Seventeen of these touch the forearm's skin inside a prosthetic socket, which makes 850 a year: eight pairs pick up muscle signals, and one is the body's reference. Each sits on a flexible circuit band, 0.4 mm thick and curved to a 31.6 mm radius, and joins electrically to a pad round a 3.2 mm hole in it. Behind the band, the socket's nylon wall has a blind hole 3.3 mm across and 2.2 mm deep. Neighbours in a pair stand 10 mm apart along the limb, and the band is 20 mm wide. The skin sweats, slides over the electrode as the socket goes on, and must keep touching it.

Sweat and long skin contact call for stainless steel 316, passivated. The part is round, so it is turned from bar and parted off in one go, then tumbled to take off sharp edges.

The head is 7.6 mm across. That gives 45 mm² of contact and still leaves 2.4 mm between the two heads of a pair. It stands 1 mm high and slopes to a 0.3 mm rim, so it presses into the skin and the limb slides over it.

Its underside is flat and rests by its rim on the curved band, 0.23 mm clear in the middle. Silver epoxy fills that gap and joins head and pad. The 3 mm stud is 2.6 mm long: 0.6 mm goes through gap and band, and 2 mm into the wall, short of the hole's floor. Its end is chamfered to find the hole.

The model, in CadQuery:

```python
"""Electrode."""

import cadquery as cq

ELECTRODE_D = 7.6
ELECTRODE_H = 1
ELECTRODE_STUD = 3


def turned(profile):
    """A solid of revolution from (diameter, position along the axis)."""
    return (
        cq.Workplane("XZ")
        .polyline([(d / 2, s) for d, s in profile])
        .close()
        .revolve(360, (0, 0), (0, 1))
    )


def electrode_profile():
    """From the middle of the dome to the end of the stud."""
    return [(0, ELECTRODE_H), (3, ELECTRODE_H), (5.6, ELECTRODE_H - 0.2), (ELECTRODE_D, 0.3), (ELECTRODE_D, 0), (ELECTRODE_STUD, 0), (ELECTRODE_STUD, -2.3), (ELECTRODE_STUD - 0.6, -2.6), (0, -2.6)]


electrode = turned(electrode_profile())

result = electrode
```
